- The conducting and melting part of a 60 A, 32 V bolt-down fuse.
- Must carry 60 A for good in room air and open within 10 min at 90 A.
- Datum: the strip's centre, x along the current.
- Clamped on flat metal seats that start at x ±10, by M5 screws at x ±15 under 8.8 mm washers. It must come out with the screws only slackened. Room: 42 × 12 mm.
- Two plastic shells close round its middle with 0.6 mm between them. Their 1.4 mm pins pass at (±6, ±3.5). On each side, at x 0, pass a snap loop 4.6 mm wide, between y 4.5 and 5.6, and a lip 7.6 mm wide, between y 3.3 and 4.4.
- The shells soften at about 145 °C where they touch it.
- 100,000 a year.

Zinc melts at 385 °C, far below copper's 1,085 °C, which spares the plastic round the link. The link is 0.95 × 0.6 mm, or 0.57 mm². Over at most 8 mm it has about 0.9 mΩ and makes 3.2 W at 60 A when cold. Opening time has to be tested.

The notches that form the link are 8 mm long, so the shells' loops and lips pass through them. Their inner corners have a 2 mm radius. Beside the link the strip is 11.2 mm wide. Even across the pin holes 4.9 mm² remains, over eight times the link's section, so the heat is made in the link.

One end is an open fork and the other has a slot from the side, both 5.4 mm wide. With the screws slack, the slotted end swings out and the fork then slides free.

The strip is die cast from one tab, so that no two metal fronts meet in the link, and then nickel plated.

The model, in CadQuery:

```python
"""Fuse strip."""

import cadquery as cq

PLAY = 0.1
FUSE_PITCH = 30
FUSE_SLOT = 5.4
FUSE_L, FUSE_W, STRIP_T, TIP_R, HEEL_R = 41, 11.2, 0.6, 1.3, 4.5
LINK_L, LINK_W, LINK_R = 8, 0.95, 2  # 1 milliohm; on 4 AWG in air of 23 C it is 155 C at 60 A and melts in 3 min at 90 A
PIN_X = 6
PIN_Y = 3.5
PIN_HOLE = 1.5
GAP_Y, GAP_IN, GAP_OUT, GAP_R = FUSE_SLOT / 2, (FUSE_PITCH - FUSE_SLOT) / 2, (FUSE_PITCH + FUSE_SLOT) / 2, FUSE_SLOT / 2 - PLAY
STRIP_OUTLINE = [  # a fork at +x, a hook with a side slot at -x
    (-FUSE_L / 2, -FUSE_W / 2, HEEL_R), (FUSE_L / 2, -FUSE_W / 2, TIP_R / 2), (FUSE_L / 2, -GAP_Y, TIP_R),
    (GAP_IN, -GAP_Y, GAP_R), (GAP_IN, GAP_Y, GAP_R), (FUSE_L / 2, GAP_Y, TIP_R), (FUSE_L / 2, FUSE_W / 2, TIP_R / 2),
    (-GAP_IN, FUSE_W / 2, GAP_R), (-GAP_IN, -GAP_Y, GAP_R), (-GAP_OUT, -GAP_Y, GAP_R),
    (-GAP_OUT, FUSE_W / 2, TIP_R), (-FUSE_L / 2, FUSE_W / 2, TIP_R)]
LINK_NOTCHES = [[(-s * LINK_L / 2, s * LINK_W / 2, LINK_R), (s * LINK_L / 2, s * LINK_W / 2, LINK_R),
                 (s * LINK_L / 2, s * (FUSE_W + STRIP_T) / 2, 0), (-s * LINK_L / 2, s * (FUSE_W + STRIP_T) / 2, 0)] for s in (1, -1)]


def rounded(corners):
    """A polygonal plate whose corners (x, y, radius) are rounded."""
    plate = cq.Workplane("XY").polyline([c[:2] for c in corners]).close().extrude(STRIP_T)
    for x, y, radius in corners:
        if radius:
            corner = cq.selectors.NearestToPointSelector((x, y, STRIP_T / 2))
            plate = plate.edges("|Z").edges(corner).fillet(radius)
    return plate


strip = rounded(STRIP_OUTLINE)
for notch in LINK_NOTCHES:
    strip = strip.cut(rounded(notch))
pins = cq.Workplane("XY").rarray(2 * PIN_X, 2 * PIN_Y, 2, 2).circle(PIN_HOLE / 2).extrude(STRIP_T)
strip = strip.cut(pins)

result = strip
```
